- Holds one end of a bar that keeps boots away from a mower's blades.
- Datum: the front upper edge of the deck; (forward, up) in mm.
- The bar is a 22 mm steel tube centred at (60, -70). Its square-cut end meets the bracket in the plane of the deck's side edge.
- That side edge is straight for 130 mm behind the datum. The deck is 3 mm steel sheet with a front lip 38 mm deep.
- Worst load: the machine drives the bar's end into a stump with 1.4 kN, straight back.
- Wet grass, stones. 1,000 a year.

The push acts 70 mm below the deck, so the bracket is a cantilever loaded in its own plane. A flat plate on edge suits that: 4 mm S235, laser-cut, welded along the deck's side.

It lies along 90 mm of the deck edge and stands 4 mm above the sheet, which leaves a corner for the weld. From there an arm about 39 mm deep runs down and forward to the bar. Where the arm leaves the deck the lever is 58 mm, so 1,400 × 58 / (4 × 39² / 6) = 80 MPa, and about 90 with the direct thrust. That is well under the steel's 235 MPa.

The foot covers the tube's whole end, so the weld runs all round it. The inner corner under the arm has a 30 mm radius, and the outer corners are rounded because they pass through grass and near legs. The piece is tumbled, then coated with the deck.

CAD program (FreeCAD, mm):

```python
"""Toe bracket. y forward, z up; the datum, the deck's front upper edge, lies at y = 400, z = 154."""

import math

import FreeCAD as App
import Part
from FreeCAD import Vector

DECK_Z = 154
DECK_FRONT = 400
TOE_BAR = (460, 84)
TOE_BRACKET_T = 4


def outline(points):
    """A polygon in the YZ plane; the third number at a point rounds that corner."""
    corners = [Vector(0, y, z) for y, z, r in points]
    arcs = []
    for i, corner in enumerate(corners):
        r = points[i][2]
        back = (corners[i - 1] - corner).normalize()
        ahead = (corners[(i + 1) % len(corners)] - corner).normalize()
        half = back.getAngle(ahead) / 2
        setback = r / math.tan(half)
        middle = corner + (back + ahead).normalize() * (r / math.sin(half) - r)
        arcs.append((corner + back * setback, middle, corner + ahead * setback))

    edges = []
    for i, (start, middle, end) in enumerate(arcs):
        edges.append(Part.Arc(start, middle, end).toShape())
        edges.append(Part.LineSegment(end, arcs[(i + 1) % len(arcs)][0]).toShape())
    return Part.Face(Part.Wire(edges))


y, z = TOE_BAR
profile = outline([(DECK_FRONT - 90, DECK_Z + 4, 4), (DECK_FRONT - 90, DECK_Z - 10, 4), (DECK_FRONT - 20, DECK_Z - 28, 30),
                   (y - 10, z - 14, 8), (y + 14, z - 14, 8), (y + 14, z + 12, 8), (DECK_FRONT + 4, DECK_Z + 4, 20)])
profile.translate(Vector(-TOE_BRACKET_T / 2, 0, 0))
bracket = profile.extrude(Vector(TOE_BRACKET_T, 0, 0))

result = bracket
Part.show(result)
```
